Each fibre connector needs a cover for shipping and storage, two per product and 1,000 a year. It is taken off before use and never goes into the vacuum.

Take the connector's shoulder as z = 0. The shoulder is a flat ring, 4.25 mm across at its outer edge. From it a polished pin, 3.17 mm across, stands 9.81 mm high, with the bare fibre face at its end. Nothing may come within 0.5 mm of that face. Round the pin is a captive, free-spinning nut with a 1/4-36 inside thread. Drawn forward, its mouth is at z = 2.7, with a 0.15 mm chamfer, and its thread runs back to z = -2.1.

People fit and remove the cover with gloved fingers in a clean area, so it must have something to hold beyond the nut, and mustn't shed dirt or tarnish.

The nut already offers a thread, so the cap screws into it and its mouth stops on the shoulder. I turn it from brass C360, which cuts cleanly and threads well, and nickel plate it against tarnish.

The bore is 3.3 across, 0.065 mm clear of the pin all round, and 11 deep. The pin is 9.81 long, so the fibre face has 1.19 mm of air before the drill's cone even starts. The end is closed.

The 1/4-36 thread is 3.5 long with 0.5 mm chamfers, which gives about 2.9 full turns in the nut: enough for a cover that carries no load. Behind it a neck 4.6 across and 2 long lets the threading tool run out and leaves a 0.65 mm wall over the bore.

The grip is 6.35 across, the same as the thread, so one bar size serves. It starts 2.8 mm beyond the nut's mouth and is 11.5 long, enough for two gloved fingers.

CAD program (build123d, mm):

```python
"""Dust cap. Mouth on z = 0, closed end up."""

from math import radians, tan
from build123d import *

EDGE = 0.15
DRILL_POINT = 140
THREAD_D = 6.35
CAP_D, CAP_L, CAP_THREAD_L, CAP_EDGE = THREAD_D, 17, 3.5, 0.3
NECK_D, NECK_L, THREAD_CHAMFER = 4.6, 2, 0.5
CAP_BORE, CAP_DEPTH = 3.3, 11  # clears the pin and the fibre's face


def point(d, angle=DRILL_POINT):
    """Height of the cone that a drill leaves."""
    return d / 2 / tan(radians(angle / 2))


def half(*corners):
    """Corners of a turned section, given as diameter and height."""
    return [(d / 2, z) for d, z in corners]


def rims(part, d, *heights):
    """The circular edges of one diameter at these heights."""
    return [e for e in part.edges().filter_by(GeomType.CIRCLE)
            if abs(2 * e.radius - d) < 0.001 and any(abs(e.arc_center.Z - z) < 0.001 for z in heights)]


grip_z = CAP_THREAD_L + NECK_L
with BuildPart() as cap:
    with BuildSketch(Plane.XZ):
        Polygon(*half((CAP_BORE, 0), (THREAD_D, 0), (THREAD_D, CAP_THREAD_L), (NECK_D, CAP_THREAD_L), (NECK_D, grip_z),
                      (CAP_D, grip_z), (CAP_D, CAP_L), (0, CAP_L), (0, CAP_DEPTH + point(CAP_BORE)),
                      (CAP_BORE, CAP_DEPTH)), align=None)
    revolve(axis=Axis.Z)
    chamfer(rims(cap, THREAD_D, 0, CAP_THREAD_L), THREAD_CHAMFER)
    chamfer(rims(cap, CAP_D, grip_z) + rims(cap, CAP_BORE, 0), EDGE)
    fillet(rims(cap, CAP_D, CAP_L), CAP_EDGE)

result = cap.part
```
